Design the lower housing for a motor controller that hangs under each rotor arm of a spraying drone; at four per craft we need 20,000 a year. It must shed the board's heat into the rotor's downwash and keep out spray.

Datum: where the rotor's axis meets the arm's axis; x outward along the arm, z up, in mm.

- A lid closes the housing at z = −32. Through the lid it hangs from the motor guard at (−20, ±31) and (−38, ±31). The lid's other fixings are at (−150, ±31).
- Board: 164 × 44, centred at x = −98, underside at z = −47, with 3.2 mm holes at (−156, ±17.5) and (−56, ±17.5). Plug tails need 4 mm below it.
- Hot zone: x = −128 to −68, y = ±20, bridged by a pad 2 mm thick when squeezed.
- Lamp: shines down at x = −172 through a lens 20 × 48.
- A nozzle post stands from x = −11 outward.

The board takes up to 17.5 A at 51.8 V in hover and 36 A for seconds.

Heat decides the material: the housing is the heat sink, so it is die-cast A380, powder coated against the chemicals.

It is a tray 172 × 54 mm and 21 mm deep, ending at x = −12, just short of the nozzle post. The walls are 1.6 mm at the rim and the floor is 2 mm, 4 mm under the board for the plug tails. Under the hot zone the floor rises 2 mm to meet the pad. At 3 W/mK, a pad of 60 × 40 mm and 2 mm thick costs 0.002 / (3 × 0.0024) = 0.28 K/W. Directly below, nine fins 5 mm tall stand across the arm in the downwash.

Four bosses carry the board, each with a pad outside to give its screw depth. Six lugs at the rim match the lid: four are clear holes for the long screws into the guard, two are pilots for the lid's own screws.

A 12 × 38 mm window lets the lamp out, with floor left round it for bonding the lens.

The part in CadQuery (millimetres):

```python
"""ESC case. The speed controller's finned tray."""

import math
import cadquery as cq

WALL = 2  # the tray's floor, and the lid above it
BOARD_MIDDLE = -98
BOARD_SCREWS = [(x, y) for x in (-58, 42) for y in (-17.5, 17.5)]
POD_FLOOR = -30
ESC_FROM, ESC_TO, ESC_HALF, ESC_DEPTH, FIN_H = -184, -12, 27, 21, 5
ESC_TOP = POD_FLOOR - WALL
ESC_BOARD_Z, HEAT_PAD_T = ESC_TOP - 15, 2  # 4 stay free under the board for the plugs' tails
ESC_SCREWS = [(x, y) for x in (-20, -38) for y in (-31, 31)]
LID_SCREWS = [(-150, -31), (-150, 31)]
LAMP_X = -172


def tan(degrees):
    return math.tan(math.radians(degrees))


def outline(plan, radius, inset=0):
    """A rectangle with rounded corners, centred, moved in by inset."""
    x0, x1, y0, y1 = plan
    return (
        cq.Sketch()
        .rect(x1 - x0 - 2 * inset, y1 - y0 - 2 * inset)
        .vertices()
        .fillet(radius - inset)
    )


def pad(plan, radius, z0, z1, draft, inset=0):
    """A rounded block from z0 to z1 that narrows toward z1."""
    x0, x1, y0, y1 = plan
    start = outline(plan, radius, inset)
    end = outline(plan, radius, inset + abs(z1 - z0) * tan(draft))
    return (
        cq.Workplane("XY", origin=((x0 + x1) / 2, (y0 + y1) / 2, z0))
        .placeSketch(start, end.moved(cq.Location(cq.Vector(0, 0, z1 - z0))))
        .loft(ruled=True)
    )


def boss(at, d, height, draft):
    """A round boss that points down, d across at its root."""
    cone = cq.Solid.makeCone(
        d / 2, d / 2 - height * tan(draft), height, cq.Vector(*at), cq.Vector(0, 0, -1)
    )
    return cq.Workplane(obj=cone)


ESC_PLAN = (ESC_FROM, ESC_TO, -ESC_HALF, ESC_HALF)
LAMP_WINDOW = (LAMP_X - 6, LAMP_X + 6, -19, 19)
HEAT_PAD = (-128, -68, -20, 20)

bottom = ESC_TOP - ESC_DEPTH
case = pad(ESC_PLAN, 5, ESC_TOP, bottom, 2)
for x, y in ESC_SCREWS + LID_SCREWS:
    lug = (x - 4.5, x + 4.5, y - 5 - (y > 0), y + 5 + (y < 0))
    case = case.union(pad(lug, 3, ESC_TOP, ESC_TOP - 5, 2))
    case = case.cut(boss((x, y, ESC_TOP), 3.5 if (x, y) in ESC_SCREWS else 2.6, 5, 1.5))
case = case.cut(pad(ESC_PLAN, 5, ESC_TOP, bottom + WALL, 2, inset=1.6))
case = case.union(pad(HEAT_PAD, 2, bottom + 1, ESC_BOARD_Z - HEAT_PAD_T, 10, inset=-1))
for x in range(-124, -66, 7):
    fin = (x - 1.1, x + 1.1, 2 - ESC_HALF, ESC_HALF - 2)
    case = case.union(pad(fin, 0.9, bottom + 0.5, bottom - FIN_H, 3))
for x, y in BOARD_SCREWS:
    case = (
        case.union(boss((x + BOARD_MIDDLE, y, ESC_BOARD_Z), 6, 4.5, -3))
        .union(boss((x + BOARD_MIDDLE, y, bottom + 0.5), 6.4, 2, 3))
        .cut(boss((x + BOARD_MIDDLE, y, ESC_BOARD_Z), 2.6, 5.6, 1.5))
    )
case = case.cut(pad(LAMP_WINDOW, 3, bottom + WALL + 0.1, bottom - 1, 3))

result = case
```
